Background: a soldering iron is tilted by sliding an arc-shaped plate past a fixed hanger, then locked. This part sits in the plate's slot and does the locking.

- The slot follows a 200 mm radius. Its front recess is 10.5 mm wide and 5.5 mm deep; a 5 mm slot runs on through to the back.
- The recess has round ends, whose centres are 26.2° apart.
- Two M4 screws come from the hanger behind, 18 mm apart on the same radius.
- Another plate covers part of the recess, flush with the front face, and the part must pass beneath it.
- Tilt travel: at least 18°, with a definite stop at both ends.
- The setter works from behind with one hex key.
- 800 a year.

Since the setter reaches only the screws, the threads have to be in this piece, and it must not turn with them. A curved bar with two tapped M4 holes does both: the recess walls hold it.

It is laser-cut from 5 mm S235, tapped and nickel plated. Steel gives the M4 threads a sound hold in that thickness. Being 5 mm thick in a 5.5 mm recess, it passes under the covering plate with 0.5 mm to spare.

The width is 10.25 mm, leaving 0.25 mm of play for a laser-cut edge. It overlaps the narrow slot by about 2.6 mm on each side, and those ledges are what it clamps. Its end centres are 6° apart, so travel is 26.2 - 6 = 20.2°. The round ends meet the recess ends and form the stops.

The model, in OpenSCAD:

```openscad
// Arc key.

$fn = 96;

MOUTH = 1.25;  // countersink of a tapped hole, in diameters
ARC_R = 200;
KEY_W = 10.25;
KEY_T = 5;  // thickness
KEY_HALF = 3;
KEY_SCREWS = 18;
eps = 0.01;

function polar(r, angle) = r * [cos(angle), sin(angle)];

// A point so many degrees anticlockwise from the key's middle, which is the origin and lies on the 200 mm radius.
function on_arc(angle, out = 0) = polar(ARC_R + out, 90 + angle) - [0, ARC_R];

KEY_HOLES = [for (s = [-1, 1]) [s * KEY_SCREWS / 2, sqrt(pow(ARC_R, 2) - pow(KEY_SCREWS, 2) / 4) - ARC_R]];

module bore(d, depth) {
    translate([0, 0, -depth - eps])
        cylinder(d = d, h = depth + 2 * eps);
}

module countersink(d) {
    translate([0, 0, -d / 2])
        cylinder(r1 = 0, r2 = d / 2 + eps, h = d / 2 + eps);
}

module tapped(m, depth) {
    bore(m, depth);
    countersink(MOUTH * m);
}

module arc_slot(width, start, end) {
    n = $fn / 2;  // steps along each side and round each end
    r = width / 2;
    step = (end - start) / n;
    polygon(concat(
        [for (i = [0:n]) on_arc(start + i * step, r)],
        [for (i = [1:n - 1]) on_arc(end) + polar(r, 90 + end + i * 180 / n)],
        [for (i = [0:n]) on_arc(end - i * step, -r)],
        [for (i = [1:n - 1]) on_arc(start) + polar(r, 270 + start + i * 180 / n)]
    ));
}

difference() {
    linear_extrude(KEY_T)
        arc_slot(KEY_W, -KEY_HALF, KEY_HALF);
    for (p = KEY_HOLES)
        translate([p[0], p[1], KEY_T])
            tapped(4, KEY_T);
}
```
